- Joins a robot's head to its column. Datum: top of the column's cap, 30 mm ahead of the column's centre; x forward.
- The column is 110 x 76 mm with 16 mm corners, so its front lies at x = 25. A seam runs round it 10 mm below the top; spills must not run into its front.
- The head's base plate lies at z = 13. It is a disc of 116 mm, centred at x = 43, so it ends at x = -15; behind it the head's shell turns at z = 14. Four M4 screws pass from it into the cap at (-2, ±27) and (12, ±32).
- Cables leave the cap through a 20 mm hole at x = -20 and enter the plate through a slot 18 mm wide, from x = -7 to 25.
- The head weighs 1 kg, 43 mm ahead. Worst push: 50 N, 69 mm above the seat.
- Visible and wiped daily. 100 a year.

The cables come up behind the place where they enter the head, so the neck is also a short duct. A slot 20 mm wide, from x = -30 to 22, lets them rise from the cap, run forward and go up through the plate. Its rear 15 mm lie behind the plate's edge, right over the cap's hole: open above, they would let water from a wet cloth or off the head run down into the column. So the slot keeps a roof 2 mm thick from x = -30 to -12, which reaches 3 mm under the plate: there it is milled 11 mm deep from below, and only the rest goes through.

I mill it from 6061 aluminium. The block is 66 x 84 mm with 18 mm corners and fills the 13 mm between cap and plate. The four screws clamp straight through it, so it needs no threads. A 50 N forward push plus the head's weight makes 3.9 N m at the seat, or about 60 N on each rear screw.

At the front an apron hangs 26 mm down round the column's corners and covers the seam. It clears the column by 0.6 mm, so the flat seat alone sets the height. Its walls are 7.4 mm in front and 3.4 mm at the sides. The rear stays open. Paint finishes it.

The part in build123d (millimetres):

```python
"""Neck. z = 0 is its seat on the cap."""

from build123d import *

COLUMN_X, COLUMN_L, COLUMN_W, COLUMN_R, COLUMN_TOP = -130, 110, 76, 16, 996
COVER_GAP = 0.6
NECK_X, NECK_L, NECK_W, NECK_R, NECK_Z, NECK_TOP = -100, 66, 84, 18, 970, 1009
NECK_SKIRT_X, NECK_SLOT, NECK_SCREWS = -24, (-30, 22, 20), ((-2, 27), (12, 32))
ROOF_T, ROOF_END = 2, -12  # over the slot's rear, on to 3 mm under the head's plate: it keeps water out of the column
CLEAR = {3: 3.4, 4: 4.5, 5: 5.5, 6: 6.6, 10: 10.5}
UP = (0, 0, 1)
AHEAD = (1, 0, 0)
LEFT = (0, 1, 0)
HANGS = (Align.CENTER, Align.CENTER, Align.MAX)
SIDES = (1, -1)


def both(*places):
    return [(x, side * y) for x, y in places for side in SIDES]


def on(z, places):
    return [(x, y, z) for x, y in places]


def at(point, way=UP, x=None):
    """The place at a point whose Z points that way."""
    return Plane(point, x_dir=x or (LEFT if abs(way[0]) > 0.9 else AHEAD), z_dir=way).location


def level(z):
    return Plane.XY.offset(z)


def holes(points, way, d, depth):
    """Plain holes into the face that looks that way."""
    with Locations(*[at(p, way) for p in points]):
        Cylinder(d / 2, depth, align=HANGS, mode=Mode.SUBTRACT)


def rounded(plane, length, width, radius, centre=(0, 0)):
    with BuildSketch(plane) as sketch:
        with Locations(centre):
            RectangleRounded(length, width, radius)
    return sketch.sketch


def neck_room(z):
    """The neck's seat on the column's front corner, open to the rear."""
    with BuildSketch(level(z)) as sketch:
        with Locations((COLUMN_X - NECK_X, 0)):
            RectangleRounded(COLUMN_L + 2 * COVER_GAP, COLUMN_W + 2 * COVER_GAP, COLUMN_R + COVER_GAP)
        with Locations((NECK_SKIRT_X, 0)):
            Rectangle(NECK_L, 2 * NECK_W, align=(Align.MAX, Align.CENTER))
    return sketch.sketch


def slot(z, start, end, width, y=0.0):
    with BuildSketch(level(z)) as sketch:
        with Locations(((start + end) / 2, y)):
            SlotOverall(end - start, width)
    return sketch.sketch


top, bottom = NECK_TOP - COLUMN_TOP, NECK_Z - COLUMN_TOP
with BuildPart() as part:
    extrude(rounded(level(bottom), NECK_L, NECK_W, NECK_R), top - bottom)
    extrude(neck_room(0), bottom, mode=Mode.SUBTRACT)
    extrude(slot(0, *NECK_SLOT), top - ROOF_T, mode=Mode.SUBTRACT)
    extrude(slot(0, ROOF_END, *NECK_SLOT[1:]), top, mode=Mode.SUBTRACT)
    holes(on(top, both(*NECK_SCREWS)), UP, CLEAR[4], top)

result = part.part
```
